Along the top of each equipment pod's outer side we need a member that carries the upper edge of two doors, a fixed panel between them and the roof's hem. It is welded between two upright bulkheads, 2,320 mm apart face to face. Two 40 mm square cross tubes meet its inner face 115 mm either side of the middle, at its mid-height.

Doors and roof meet at mid-height. M6 screws hold both, in rows 18 mm below and 18 mm above that line, at 110, 285, 655 and 1,025 mm either side of the middle. The doors also hang on M6 pegs in the lower row, at 355 and 955 mm.

Doors weigh about 3 kg each, but allow for a person leaning on the middle with 1 kN. It lives outdoors and is hosed down. We need 60 a year.

The two screw rows are 36 mm apart and need a flat face with room for threaded inserts. An 80 mm high face gives that. I use cold-formed hollow section 40 × 80 × 3 in S355, sawn to 2,320 mm, drilled, and powder coated after welding.

With the ends welded, 1 kN at the middle bends it with 1,000 × 2.32/8 = 290 N m. If the push is level, it bends the section over its 40 mm width, where the modulus is about 8,800 mm³. That is 33 MPa, so the wall is set by the inserts and the welds.

A 3 mm wall is too thin for a good M6 thread. Every hole is therefore 9 mm for a rivet nut, set after coating: sixteen for the screws and four for the door pegs. All are in the outer wall only, so the inner face stays whole for the cross tubes.

The part in FreeCAD (millimetres):

```python
"""Door rail."""

import FreeCAD as App
import Part
from FreeCAD import Vector


def grid(xs, ys):
    return [(x, y) for x in xs for y in ys]


def both(*values):
    return [sign * v for v in values for sign in (-1, 1)]


RIVET_HOLE = {5: 7, 6: 9, 8: 11, 10: 13}
BAY_END = 1160
RAIL = (40, 80, 3)
RAIL_ROW = 18
WAIST = 150  # half length of the fixed panels between the doors
DOOR_Y = (BAY_END + WAIST) / 2
WAIST_SCREWS, DOOR_SCREWS = both(110), (-370, 0, 370)
DOOR_PEGS = both(300)
SKIN_SCREWS = sorted(WAIST_SCREWS + both(*[DOOR_Y + y for y in DOOR_SCREWS]))
OUT = Vector(1, 0, 0)


def rounded_bar(w, h, radius, length):
    """Bar along Y, centred on the origin, with rounded long edges."""
    bar = Part.makeBox(w, length, h, Vector(-w / 2, -length / 2, -h / 2))
    long_edges = [e for e in bar.Edges if abs(e.Length - length) < 1e-6]
    return bar.makeFillet(radius, long_edges)


def hollow_section(w, h, wall, length):
    """Cold-formed hollow section, EN 10219."""
    outside = rounded_bar(w, h, 2 * wall, length)
    inside = rounded_bar(w - 2 * wall, h - 2 * wall, wall, length)
    return outside.cut(inside)


def wall_holes(points, normal, d, depth):
    """Holes at those points of a face that looks along the normal."""
    return [Part.makeCylinder(d / 2, depth, p, -normal) for p in points]


def make_rail():
    rail = hollow_section(*RAIL, 2 * BAY_END)
    points = [Vector(RAIL[0] / 2, y, z) for y, z in grid(SKIN_SCREWS, both(RAIL_ROW))]
    return rail.cut(wall_holes(points, OUT, RIVET_HOLE[6], RAIL[2]))


pegs = [Vector(RAIL[0] / 2, y, -RAIL_ROW) for y in both(*[DOOR_Y + y for y in DOOR_PEGS])]
result = make_rail().cut(wall_holes(pegs, OUT, RIVET_HOLE[6], RAIL[2]))
Part.show(result)
```
